At the near end of a sample tray, the front corner shows a sawn rail end and the edges of an upright and a window. A plate is to cover them. Its inner face lies on the tray's end. Datum: front face of the upright, at the tray's underside.

- The upright is 9.5 thick and 185 high.
- Behind it is the front rail, 20 wide and 40 high, from 9.5 to 29.5 behind the datum.
- Over that rail the window stands behind the upright. It is 8 thick, from 9.5 to 17.5 behind the datum, and reaches from height 45 to 185.
- A cross rail starts at 29.5 and runs back, flush with the tray's end. It has slots for M4 nuts at heights 10 and 30, and a nut's thread must lie at least 4 mm in from the rail's end.
- Hands load samples over the top rear corner.
- No screw head may project, as the tray's end passes close to people when it is wheeled.
- It carries no sample load. 10 a year.

The plate fastens only to the cross rail, since that is the one neighbour with slots facing the tray's end. Its two M4 screws stand 36 mm behind the front edge, 6.5 mm into that rail, at heights 10 and 30.

A width of 44.45 mm covers the upright, the window's edge but for a 3 mm corner at its top, and the whole end of the front rail, and leaves material behind the screws. The height of 185 mm ends level with the upright.

It is laser-cut from 9.525 mm 6061-T6, then drilled and counterbored 4.5 mm deep. The 4 mm heads sit below the surface, with 5 mm of metal under them.

The top rear corner is cut off by 30 mm at 45°, where a loading hand would otherwise meet a point. Because that cut is part of the laser outline, it needs no further cutting. The laser leaves sharp, burred edges, though, so all edges are deburred and broken by about 0.5 mm before hands pass over them.

The window's bare 3 mm corner misses the brief: the cut starts 14.45 mm behind the front edge, and the window reaches back to 17.5 mm. The cut must shrink from 30 to 26 mm. It then starts at 18.45 mm, behind the window, and still takes off the point.

The part in OpenSCAD (millimetres):

```openscad
// Near end plate, drawn lying flat: the datum is the origin, y is up, the rear is toward -x, and the inner face is z = 0.

$fn = 96;

CLEAR = 4.5;        // M4
COUNTERBORE = 8;    // M4
TRAY_GRID = 20;
TRAY_TALL = 40;
TRAY_SLOTS = [TRAY_GRID / 2, TRAY_TALL - TRAY_GRID / 2];
UPRIGHT_H = 185;
UPRIGHT_T = 9.525;
UPRIGHT_SINK = 4.5;
END_W = 44.45;
END_CHAMFER = 30;
END_SCREW = 36;

eps = 0.01;

// A counterbored clearance hole, down through the plate from z = 0.
module sunk(depth) {
    translate([0, 0, -UPRIGHT_T - eps])
        cylinder(d = CLEAR, h = UPRIGHT_T + 2 * eps);
    translate([0, 0, -depth])
        cylinder(d = COUNTERBORE, h = depth + eps);
}

module outline() {
    polygon([
        [0, 0],
        [0, UPRIGHT_H],
        [-END_W + END_CHAMFER, UPRIGHT_H],
        [-END_W, UPRIGHT_H - END_CHAMFER],
        [-END_W, 0]
    ]);
}

difference() {
    linear_extrude(UPRIGHT_T) outline();
    for (z = TRAY_SLOTS)
        translate([-END_SCREW, z, UPRIGHT_T]) sunk(UPRIGHT_SINK);
}
```
